Each motor of a small four-rotor aircraft hangs under a 12 mm frame tube, and this piece joins the two. From the motor's axis, the motor, 35 mm round, offers a flat face with four M3 threads on a 25 mm circle, at 45° to the tube. The middle of that face is open, 11 mm across.

Above are two clamp halves with flat undersides, 8 mm wide and 25 mm long, centred 20 mm either way along the tube. Each takes two M3 screws 18 mm apart across it. The motor lifts with up to 30 N and twists with 0.55 N m, in the dusty air of a mine. The craft uses four, so 24 a year.

Two flat faces and eight screws need only a flat plate. I rout it from 3 mm phenolic laminate, which is light and cheap to replace after a crash.

The body is 52 × 26 mm, just enough to cover both clamp undersides. Round the motor it swells to 35 mm, so that the whole motor face is supported, with 3 mm fillets where the outlines meet.

The thrust pushes the plate up against the clamps. Half of it, 15 N, acts about 7 mm inside each clamp's edge, and across the motor's screw holes that is only about 3 MPa. The four clamp screws sit on a 40 × 18 mm rectangle, a wide base against the motor's twist. The screw holes are 3.2 mm, a close clearance for M3. An 11 mm hole in the centre leaves the opening in the motor's face uncovered.

The model, in build123d:

```python
"""Motor plate."""

import math
from build123d import *

MOTOR_D = 35
MOTOR_PCD = 25
BEARING_D = 11
MOTOR_PLATE = (52, 26, 3)
M3_CLEAR = 3.2
BIG_TUBE = 12
CLAMP_SCREW = 3
BIG_PITCH = BIG_TUBE + 2 * CLAMP_SCREW
MOTOR_CLAMP_PITCH = 40
PLATE_CORNER = 6
CORNERS = [(-1, -1), (-1, 1), (1, 1), (1, -1)]  # signs of x and y for each set of four holes


def sin(degrees):
    return math.sin(math.radians(degrees))


def cos(degrees):
    return math.cos(math.radians(degrees))


MOTOR_SCREWS = [(a * MOTOR_PCD / 2 * cos(45), b * MOTOR_PCD / 2 * sin(45)) for a, b in CORNERS]
STATION_SCREWS = [(a * MOTOR_CLAMP_PITCH / 2, b * BIG_PITCH / 2) for a, b in CORNERS]

with BuildPart() as part:
    with BuildSketch() as plan:
        RectangleRounded(*MOTOR_PLATE[:2], PLATE_CORNER)
        Circle(MOTOR_D / 2)
        fillet([v for v in plan.vertices() if abs(math.hypot(v.X, v.Y) - MOTOR_D / 2) < 0.01], 3)
        Circle(BEARING_D / 2, mode=Mode.SUBTRACT)
        with Locations(*MOTOR_SCREWS, *STATION_SCREWS):
            Circle(M3_CLEAR / 2, mode=Mode.SUBTRACT)
    extrude(amount=MOTOR_PLATE[2])

result = part.part
```
